In the elbow of a pH meter's electrode arm, two links turn side by side on one axle and are held by friction. Moving one must not drag the other along. I want a thin plate between them that can't turn.

Positions are from the axle, x back and y up:
- The axle is 5 mm thick.
- The links' hubs press on both faces with 160 N. Their outer faces rub on washers 10 mm across, and the inner ones should rub at the same radius. With friction of about 0.28, the plate sees up to 350 N mm if both links turn the same way.
- A fixed peg of glass-filled nylon, 4 mm thick, stands 15.5 mm from the axle, at 45° up and back. The links point down and forward, away from it.
- Arm ends turn within 7.5 mm of pins at (17, 0) and (0, 17).

The links are moulded to suit the plate's thickness, which comes off their hubs. Splashes and 70% ethanol can get in. Plan on 3,000 a year.

A disc with one tab does this. The disc gives each link its own fixed face to rub on, and the tab carries the torque to the peg.

I chose 304 stainless sheet, 0.76 mm thick. The rubbing faces can't keep a coating, and bare mild steel would rust from splashes. The plate takes little from the links' hubs, yet bears on the nylon peg with only 350 / 15.5 = 23 N over 0.76 x 4 mm, or about 7 MPa.

It is laser cut, so there is no die to pay for at 3,000 a year, and then tumbled, because a burr would score the links.

The disc is 10 mm across, like the washers on the links' outer faces. The 5.1 mm and 4.2 mm holes slip over axle and peg with little lost motion. The tab is 7.5 mm wide. That leaves 1.65 mm of steel beside the peg's hole and still passes between the arm ends. Its corners at the disc have a 2 mm radius.

The model, in CadQuery:

```python
"""Brake plate, with the axle at the origin. The tab is drawn along x; in the elbow it points 45° up and back."""

import cadquery as cq

PLAY = 0.2
FRICTION_D = 10
BRAKE_T, BRAKE_TAB, PEG_D, PEG_R = 0.76, 7.5, 4, 15.5  # a plate between the links, kept from turning by the fixed peg
AXLE_EYE = 5.1

plate = (
    cq.Workplane("XY")
    .circle(FRICTION_D / 2)
    .extrude(BRAKE_T)
    .union(
        cq.Workplane("XY")
        .center(PEG_R / 2, 0)
        .slot2D(PEG_R + BRAKE_TAB, BRAKE_TAB)
        .extrude(BRAKE_T)
    )
    .edges("|Z")
    .edges(cq.selectors.BoxSelector((0, -FRICTION_D, -BRAKE_T), (FRICTION_D / 2, FRICTION_D, 2 * BRAKE_T)))
    .fillet(2)
)

plate = (
    plate.faces(">Z")
    .workplane(origin=(0, 0, 0))
    .hole(AXLE_EYE)
    .pushPoints([(PEG_R, 0)])
    .hole(PEG_D + PLAY)
)

result = plate
```
